A robot's upper arm has a web with one leg cast on. You design the other leg, which is bolted on. Datum: shoulder axis (0, 0), elbow axis (0, 235), as (x, z); depth runs outward from the web's face.

- Web: M4 at (−50, 93), (−50, 163), (15, 163), (15, 141), (32, 76); 4 mm dowels at (−42.5, 85), (15, 152).
- Trunnions, flanged, seated at depth 6.5: shoulder spigot 54, flange 75, six M4 on 65; elbow spigot 33, flange 46, four M3 on 40.
- Shoulder and elbow turn 1.5 mm inside the web's face.
- Cover: seats at depth 26.5, M3 screws.
- Two cable brackets at (−8, 58) and (−8, 166), M3 at x ±15 from each.
- Earth lug: M4 at (21, 58), on bare metal.
- Motor plugs come through at x −26, z 85 to 161.

The shoulder bearing pushes up to 2.4 kN fore and aft. Dust, drips. 900 yearly.

The leg has to be light, stiff and closed by a cover, so it is an open tray: a 6.5 mm floor with a rim that ends at depth 26.5. The rim's wall is 4 mm at its edge. Every hollow opens outward, so it casts in A356 in a gravity die without a core.

The back is faced first and lies on the web. Both trunnion bores are then machined from the other side in the same floor, which fixes their distance. One dowel has a round hole. The other has a slot pointing at the first, so scatter in their distance cannot bind.

The floor has a 54 mm radius round the shoulder axis and narrows to 28 at the elbow. Just below the first web screw it is about 109 wide. There 2.4 kN × 76 mm over 6.5 × 109² / 6 gives 14 MPa, without counting the rim.

A window lets the motor plugs through. Five bosses inside the rim take the cover's screws.

The model, in CadQuery:

```python
"""Support leg. x and z are the brief's; the web's face is at y = -47.5, and depth runs from it toward -y."""

import math
import cadquery as cq

UPPER_ARM = 235
DRAFT = math.tan(math.radians(1.1))
LEAD_IN = 0.5
PITCH = {3: 0.5, 4: 0.7, 5: 0.8, 6: 1}
CLEAR = {3: 3.4, 4: 4.5, 5: 5.5, 6: 6.6, 8: 9}
CENTRE = [(0, 0)]


def ring_of(pcd, count, start=0, about=(0, 0)):
    turns = [math.radians(start + 360 * k / count) for k in range(count)]
    return [(about[0] + pcd / 2 * math.cos(t), about[1] + pcd / 2 * math.sin(t)) for t in turns]


def tangents(corners):
    """The outward angle of the straight that leaves each corner."""
    return [math.atan2(b[1] - a[1], b[0] - a[0]) - math.acos((a[2] - b[2]) / math.dist(a[:2], b[:2])) for a, b in zip(corners, corners[1:] + corners[:1])]


ARM_INNER = 47.5
BRACKET_PITCH = 30
J3_AXIS = [(0, UPPER_ARM)]
RIGHT_LEG = [(0, 0, 54), (84.5, 183, -60), (0, UPPER_ARM, 28), (-42, 189.5, -16), (-55, 161.5, 12), (-17, 50, 50)]
LEG_WALL = 4.5
LEG_RIM = 74
RIGHT_FLOOR = -54
BOSS_R = 5
RIGHT_COVER_SCREWS = [(-60, 108), (-20, 192), (27, 130), (38.5, 58), (-10, -47)]
RIGHT_FLOOR_EDGE = [(0, 0, 39), (50, 50, -20), (30.5, 76, 6), (27, 127, -6), (15, 166, 6), (30, 192, -12), (0, UPPER_ARM, 23.3),
                    (-25, 196, -11), (-25, 181.5, -11), (-49, 163, 6), (-49, 86, 6)]
PLUG_WINDOW = [(-30, 86, 8), (14, 86, 8), (-2, 154.5, 8), (-30, 154.5, 8)]
WEB_SCREWS, WEB_DOWELS = [(-50, 93), (-50, 163), (15, 163), (15, 141), (32, 76)], [(-42.5, 85), (15, 152)]
WEB_DOWEL_LINE = math.degrees(math.atan2(WEB_DOWELS[1][1] - WEB_DOWELS[0][1], WEB_DOWELS[1][0] - WEB_DOWELS[0][0]))
J2_TRUNNION_D = 54
J3_TRUNNION_D = 33
J2_TRUNNION_SCREWS, J3_TRUNNION_SCREWS = ring_of(65, 6), ring_of(40, 4, 45, J3_AXIS[0])
LEG_BRACKETS = [(-8, 58), (-8, 166)]
LEG_BRACKET_SCREWS = [(x + s * BRACKET_PITCH / 2, z) for x, z in LEG_BRACKETS for s in (-1, 1)]
LEG_EARTH = [(21, 58)]


def across(level):
    """The sketch plane across the y axis, facing -y."""
    return cq.Workplane("XZ", origin=(0, level, 0))


def outline(corners, level, inset=0):
    def rim(corner, angle):
        return corner[0] + (corner[2] - inset) * math.cos(angle), corner[1] + (corner[2] - inset) * math.sin(angle)

    out = tangents(corners)
    sketch = across(level)
    for k, corner in enumerate(corners):
        turn = (out[k] - out[k - 1]) % math.copysign(2 * math.pi, corner[2])
        start, middle, end = [rim(corner, out[k - 1] + turn * f) for f in (0, 0.5, 1)]
        sketch = sketch.lineTo(*start) if k else sketch.moveTo(*start)
        sketch = sketch.threePointArc(middle, end)
    return sketch.close()


def drafted(corners, start, end, parting, inset=0, slope=DRAFT):
    """A body that narrows away from its parting plane."""
    wires = [outline(corners, v, inset + slope * abs(v - parting)).val() for v in (start, end)]
    return cq.Workplane(obj=cq.Solid.makeLoft(wires, True))


def tray(corners, floor, rim, bosses, wall=LEG_WALL):
    """The open hollow of a leg, less the bosses for its cover's screws."""
    height = floor - rim
    boss = cq.Solid.makeCone(BOSS_R, BOSS_R - 1.5 * DRAFT * height, height)
    return drafted(corners, floor, rim, rim, wall, slope=1.5 * DRAFT).cut(
        across(floor).pushPoints(bosses).eachpoint(lambda loc: boss.moved(loc), True)
    )


leg = (
    drafted(RIGHT_LEG, -ARM_INNER, -LEG_RIM, 2 - ARM_INNER)
    .cut(tray(RIGHT_LEG, RIGHT_FLOOR - 1.5, -LEG_RIM - 2, RIGHT_COVER_SCREWS))
    .cut(outline(RIGHT_FLOOR_EDGE, RIGHT_FLOOR).extrude(LEG_RIM + RIGHT_FLOOR))
    .cut(outline(PLUG_WINDOW, 0.5 - ARM_INNER).extrude(7))
)

# the right leg's second dowel hole is a slot toward the first
leg = (
    leg.copyWorkplane(across(-ARM_INNER))
    .pushPoints(WEB_DOWELS[:1]).circle(4 / 2).cutBlind(9)
    .pushPoints(WEB_DOWELS[1:]).slot2D(1.5 + 4, 4, WEB_DOWEL_LINE).cutBlind(7)
)

# trunnion seats, clearance holes and tapped holes, all through the web
leg = (
    leg.copyWorkplane(across(RIGHT_FLOOR))
    .pushPoints(CENTRE).cskHole(J2_TRUNNION_D, J2_TRUNNION_D + 2 * LEAD_IN, 90, 7)
    .pushPoints(J3_AXIS).cskHole(J3_TRUNNION_D, J3_TRUNNION_D + 2 * LEAD_IN, 90, 7)
    .pushPoints(WEB_SCREWS).hole(CLEAR[4], 7)
    .pushPoints(J2_TRUNNION_SCREWS + LEG_EARTH).hole(4, 8)
    .pushPoints(J3_TRUNNION_SCREWS + LEG_BRACKET_SCREWS).hole(3, 8)
)

# blind tapped holes for the cover's screws, each with its pilot drill
result = (
    leg.copyWorkplane(across(-LEG_RIM))
    .pushPoints(RIGHT_COVER_SCREWS).hole(3 - PITCH[3], 8 + 2 * PITCH[3])
    .pushPoints(RIGHT_COVER_SCREWS).hole(3, 8)
)
```
